Seven wires from an encoder end at a small socket in the motor's rear face. This pin joins one wire to the cable's plug. Heights are from the underside of the socket's foot, outwards positive.

- Plug contact: for a 0.8 mm pin; at least 4 mm free, tip below the rim at 4.8 mm.
- The pin is held in a plastic floor from −2.5 to −0.5 mm, and must resist pushing and pulling.
- Wire: 0.8 mm over its insulation, soldered by hand from inside. Keep within 6 mm of the datum.
- Pins in a row stand 2.4 mm apart.
- Signals of a few volts and a supply of 45 mA; the contact must stay reliable for years at small currents.
- 210,000 pins a year.

A wire soldered by hand among six close neighbours needs something to hold it, so the inner end is a cup. It is 1.3 mm across with a bore of 0.7 mm, 2 mm deep. The bore takes the stripped strands and stops the 0.8 mm insulation at its mouth. Cups in a row keep 1.1 mm between them.

The cup stands 2.2 mm out of the plastic, so its bore ends before the moulding begins.

A collar 1.7 mm across and 0.4 mm high sits inside the 2 mm floor and locks the pin both ways. Beyond it the pin is 0.8 mm across and 5.2 mm long. That leaves 4.4 mm free, with the tapered tip 0.9 mm below the rim.

Pin, collar and cup are cold formed from C260 brass wire. Gold plating keeps the contact sound at small currents.

The model, in CadQuery:

```python
"""Signal pin. z = 0 is the collar's inner face, at -1.7 mm from the underside of the socket's foot; +z points outwards."""

import cadquery as cq

SIGNAL_PIN = (0.8, 1.7, 0.4, 5.2, 3)
CUP_D = 1.3
CUP_BORE_D = 0.7
CUP_DEPTH = 2


def pin_profile(d, collar, collar_h, mating, shank):
    """A contact pin with a lead-in at each end; the collar on z = 0 anchors it in the moulding."""
    r, tip = d / 2, collar_h + mating
    return [(0, -shank), (0.75 * r, -shank), (r, 0.4 * r - shank), (r, 0), (collar / 2, 0), (collar / 2, collar_h), (r, collar_h), (r, tip - 0.6 * r), (0.65 * r, tip), (0, tip)]


def cup_pin_profile():
    """The same pin, with a cup for the wire in place of its tail."""
    end, bore = -SIGNAL_PIN[4], CUP_BORE_D / 2
    return [(0, end + CUP_DEPTH), (bore, end + CUP_DEPTH), (bore, end), (CUP_D / 2, end), (CUP_D / 2, 0), *pin_profile(*SIGNAL_PIN)[4:]]


pin = cq.Workplane("XZ").polyline(cup_pin_profile()).close().revolve(360, (0, 0), (0, 1))

result = pin
```
